The head of a clean bench is a closed box from which a blower draws its air. This part closes the box at the back. Heights are from the floor, depths forward from the cabinet's back plane.

- Sides: two steel walls, 831 mm apart, to which it is joined permanently.
- Top: the roof's underside is at 1,583.8 mm. The roof lifts off and should rest on this part along its rear edge.
- Bottom: the filter shelf has a rear flange from 1,210 to 1,240 mm, with its back at depth 17.2 mm. A removable liner ends at 1,226.5 mm and must stay free.
- Air should enter the head only through a prefilter in the roof, so the gap to the shelf has to be closed.
- Suction inside: up to 50 Pa.
- Cable mounts, 20 mm square, are stuck to the inside at 1,350 mm.
- The bench stands against a wall, so nothing may project backward.
- Build rate: 400 benches a year, one each.

Suction hardly loads this panel: 50 Pa over 0.83 x 0.36 m is 15 N. It has to be tight and flat, so it is a shallow tray of 1.2 mm DC01 with all four edges folded forward. The folds stiffen the sheet and leave its back plain against the room's wall.

- **Sides:** 17.2 mm flanges lie against the walls and give the welds a lap.
- **Bottom:** the flange is also 17.2 mm deep, because that is the distance to the back of the shelf's flange. It meets that flange and, once the seam is sealed, closes the gap through which room air would bypass the prefilter.
- **Top:** a 20 mm flange at 1,583.8 mm supports the rear edge of the roof.
- **Height:** the panel starts at 1,227 mm, 0.5 mm above the liner, which can still be taken off.

The sheet has no holes, but the folds leave an opening 2.4 mm square at each of the four corners, and the bottom flange only touches the shelf's, so room air would still get past the prefilter. After painting and before the liner and the roof go on, the corners are therefore filled with silicone over the full depth of the flanges. It is wiped flush and left to skin over, so that it holds neither the liner nor the roof. A bead of it runs from inside along the seam with the shelf and fills the gaps at both ends, where the shelf's flange stops 2.4 mm short of the walls. The cable mounts can be stuck anywhere along the inside. Laser cutting and folding need no special tool at 400 a year. The panel is powder coated with the welded cabinet.

The model, in build123d:

```python
"""Back panel."""

from math import radians, tan
from build123d import *

T = 1.2
HALF = 495.5
POST = 80
TOP = 1585
INNER, EAVE = HALF - POST, TOP - T
LINER_Y = -16
BACK_Z = 1227


def corners(x0, x1, y0, y1):
    return [(x0, y0), (x1, y0), (x1, y1), (x0, y1)]


plane = Plane.XZ
outline = corners(-INNER, INNER, BACK_Z, EAVE)
flanges = {0: [(90, T - LINER_Y)], 1: [(90, T - LINER_Y)], 2: [(90, 20)], 3: [(90, T - LINER_Y)]}  # silicone fills the open corners
t = T

def setback(legs):
    return (2 * t if legs[0][0] > 0 else t) * tan(radians(abs(legs[0][0]) / 2)) if legs else 0

points, flat = [Vector(p) for p in outline], []
for i, p in enumerate(points):
    u, v = (p - points[i - 1]).normalized(), (points[(i + 1) % len(points)] - p).normalized()
    flat.append(p + (v * setback(flanges.get((i - 1) % len(points))) - u * setback(flanges.get(i))) / u.cross(v).Z)
with BuildPart() as folded:
    with BuildSketch(plane):
        Polygon(*flat, align=None)
    extrude(amount=t)
    for i, legs in flanges.items():
        a, b = flat[i], flat[(i + 1) % len(flat)]
        at = plane.location * Plane((a + b) / 2, b - a, (b - a).cross(Vector(0, 0, 1))).location
        with BuildSketch(mode=Mode.PRIVATE) as section:
            Rectangle((b - a).length, t, align=(Align.CENTER, Align.MIN))
        for k, (angle, length) in enumerate(legs):
            pivot = Pos(0, 2 * t if angle > 0 else -t)
            revolve(at * section.sketch, Axis((at * pivot).position, at.x_axis.direction * -angle), abs(angle))
            at = at * pivot * Rot(-angle, 0, 0) * pivot.inverse()
            straight = length - setback(legs[k:]) - setback(legs[k + 1:])
            extrude(at * section.sketch, straight)
            at = at * Pos(0, 0, straight)

result = folded.part
```
